This tube carries process gas from a gauge's port fitting up to its sensor, and it also holds up the whole housing. Measure from its lower end.

The port fitting has a socket 12.75 mm across, from 0 to 3.0, with a 10.2 mm bore below. The sensor's cover has a socket of the same diameter from 31.3 to 33.3, again with a 10.2 mm bore beyond. Both joints must be vacuum tight.

Two aluminium clamp halves at 80 °C grip the tube from 17.3 to 30.3. They must never creep up against the sensor's cover, whose underside is at 31.3. A push on the housing puts 18.9 N m into the tube where it leaves the port fitting, which may be at 15 °C.

The gas contains chlorine, nitrogen trifluoride and oxygen. Heat lost down the tube is wasted. Yearly need: 1,500.

Alloy 625 suits all three demands: it resists the gas, it welds, and it conducts heat poorly, at about 10 W/m K. Over the 14.3 mm between port fitting and clamp, 45 mm² of metal with 65 K across it passes about 2.0 W.

The sockets and bores settle 12.7 mm outside and 10.2 mm inside. The 1.25 mm wall has a section modulus of 117 mm³, so 18.9 N m gives about 160 MPa, well below the alloy's yield.

A collar 13.8 mm across and 0.8 mm thick starts at 30.3, right above the clamp, and ends 0.2 mm below the sensor's cover. It is turned in one piece with the tube, so no extra joint is needed to stop the clamp. Both ends have a 0.3 mm chamfer to enter their sockets.

The model, in OpenSCAD:

```openscad
// Inlet tube.

$fn = 96;

EDGE = 0.3;  // chamfer on ends that enter a bore
BEAD_Z = 14.2;
GLAND_L = 24.5;
TUBE_D = 12.7;
BORE = 10.2;
SOCKET_L = 3;
TUBE_Z = BEAD_Z + GLAND_L - SOCKET_L;
TUBE_L = 33.3;
BASE_Z = 49;
BASE_T = 3;
SLEEVE_Z = BASE_Z + BASE_T;
FOAM_T = 5;
FLOOR_Z = SLEEVE_Z + FOAM_T;
FLOOR_T = 9;
// collar that keeps the clamp halves off the sensor's cover
STOP_D = 13.8;
STOP_H = 0.8;
STOP_Z = FLOOR_Z + FLOOR_T - TUBE_Z;

// Half section of a ring, with an optional chamfer on its outer rims.
module ring(outer, bore, height, z = 0, edge = 0) {
    translate([0, z])
        polygon(concat(
            [[bore / 2, 0], [outer / 2 - edge, 0]],
            edge > 0 ? [[outer / 2, edge], [outer / 2, height - edge]] : [],
            [[outer / 2 - edge, height], [bore / 2, height]]
        ));
}

rotate_extrude() {
    ring(TUBE_D, BORE, TUBE_L, edge = EDGE);
    ring(STOP_D, BORE, STOP_H, STOP_Z);
}
```
